- Keeps the fine strands of a 21 mm² copper lead together under two set screws in a brass power contact, and lets the joint be remade with hand tools.
- Datum: the contact's rear face and the axis of its cable bore.
- Bore: 8.8 mm wide, 34 deep.
- Screws: M10, so wider than the bore, centred 10 and 25 mm in. Their flat ends stop 0.8 mm short of the axis.
- Opposite the screws, two 1.2 mm wire tails lie side by side along the bore. Their tops are 3.14 mm from the axis, and the shim must press on them.
- It carries clamping pressure and part of 60 A.
- 25,000 a year.

The screws are wider than the bore, so loose strands would creep up past their ends into the thread. A wrap of soft copper closes that way out, conducts, and yields to the strands.

It is sheared from 0.4 mm strip and curled on a mandrel into the shape it has when squeezed: flat under the screws, flat on the wire tails, and round at both sides to fit the bore. The corners are rounded to 0.8 mm.

Inside, about 23.3 mm² is left for 21 mm² of copper, so the strands are packed to 90% when the screws stop. The open seam, 0.2 mm wide, faces the wire tails, away from the screws.

The screws press from 5 to 30 mm into the bore. A length of 30 mm, starting 2 mm in, covers them with 2 mm or more to spare at both ends.

CAD program (build123d, mm):

```python
"""Shim. Z runs into the bore from the shim's rear end, which lies 2 mm inside the contact's rear face; X points from the bore's axis to the screws."""

from math import sqrt
from build123d import *

CABLE_BORE_D = 8.8
SET_D = 10
SET_TIP = 0.8
SHIM_T, SHIM_L, SHIM_CORNER, SHIM_SEAM = 0.4, 30, 0.8, 0.2
RELIEF_D = 1.2
RELIEF_PAIR = 0.65
RELIEF_TAIL_X = -sqrt((CABLE_BORE_D - RELIEF_D) ** 2 / 4 - RELIEF_PAIR**2)
SHIM_BACK = RELIEF_TAIL_X + RELIEF_D / 2

# Wrapped round the strands; the set screws squeeze it against both sides of the bore and the relief wire's tails. Made as squeezed
with BuildPart() as shim:
    with BuildSketch() as section:
        Circle(CABLE_BORE_D / 2)
        with Locations((SHIM_BACK, 0)):
            Rectangle(SET_TIP - SHIM_BACK, SET_D, align=(Align.MIN, Align.CENTER), mode=Mode.INTERSECT)
        fillet(section.vertices(), SHIM_CORNER)
        offset(amount=-SHIM_T, mode=Mode.SUBTRACT)
        Rectangle(CABLE_BORE_D, SHIM_SEAM, align=(Align.MAX, Align.CENTER), mode=Mode.SUBTRACT)
    extrude(amount=SHIM_L)

result = shim.part
```
